When a robot's shoulder overruns, a pin under the arm must hit something solid. Design that something: two per robot, 600 a year.

Heights are from the top face of the base. The base has a socket 16 mm wide and 36 deep, with an M10 thread below it. The pin hangs from the arm, 20 mm thick in a urethane sleeve, and its tip is 22.5 mm above the face. The arm's underside passes at 61 mm. The drive can push the pin against the post with 15 kN sideways, and neither may stay bent, as the stop also serves to zero the axis. It is fitted from above before the arm goes on. It stands in view, in a dry workshop.

Everything follows from 15 kN on a 16 mm post. I let it rise 31 mm above the face, so pin and post overlap by 8.5 mm. The force then acts about 26.7 mm above the socket's mouth: 15 kN × 26.7 mm = 400 N m on a section modulus of 395 mm³, just over 1,000 MPa. Plain steel would bend. 42CrMo4 hardened to 42 HRC yields at 1,200 MPa and holds, without much to spare.

The shank is 15.9 mm, 0.1 under its socket, and fills the full 36 mm, so the socket bears the bending. The M10 stud, 15 mm long with a relief under the shoulder, only keeps the post in.

It is turned and threaded from bar. A 6 mm hexagon is broached in the head, where a key reaches it from above. Nickel plating keeps rust off, and baking afterwards drives out the hydrogen that would embrittle hard steel.

The model, in CadQuery:

```python
"""Stop post."""

import math
import cadquery as cq

PITCH = {3: 0.5, 4: 0.7, 5: 0.8, 6: 1, 8: 1.25, 10: 1.5, 12: 1.75, 16: 2}
DRILL_POINT = 140


def slope(degrees):
    return math.tan(math.radians(degrees))


STOP_POST_HEAD = (16, 36)  # counterbore: across, deep; the post's shank stands in the counterbore
STOP_PLAY = 0.1
STOP_POST = (STOP_POST_HEAD[0] - STOP_PLAY, STOP_POST_HEAD[1] + 31, 10, 15)  # across, high, thread, stud's length
STOP_SOCKET, STOP_SOCKET_DEPTH = 6, 6


def turn(rows):
    """A round piece, from rows of (diameter, z)."""
    return cq.Workplane("XZ").polyline([(d / 2, z) for d, z in rows]).close().revolve(360, (0, 0), (0, 1))


def stop_outside(d, high, thread, stud):
    """A stop from the tip of its stud to its head; the shoulder lies on z = 0."""
    root, relief = thread - 1.5 * PITCH[thread], 2 * PITCH[thread]
    return [(root - 0.2, -stud), (thread, -stud + 0.85 * PITCH[thread]), (thread, -relief), (root, -relief), (root, 0), (d, 0), (d, high - 0.8), (d - 1.6, high)]


size = STOP_POST

_, high, _, stud = size
pin = turn([(0, -stud), *stop_outside(*size), (0, high)])
depth = STOP_SOCKET_DEPTH + 2
pin = pin.cut(turn([(0, high), (STOP_SOCKET, high), (STOP_SOCKET, high - depth), (0, high - depth - STOP_SOCKET / 2 / slope(DRILL_POINT / 2))]))
socket = (
    cq.Workplane("XY", origin=(0, 0, high))
    .polygon(6, (STOP_SOCKET + 0.1) / math.cos(math.radians(30)))
    .extrude(-STOP_SOCKET_DEPTH)
)

result = pin.cut(socket)
```
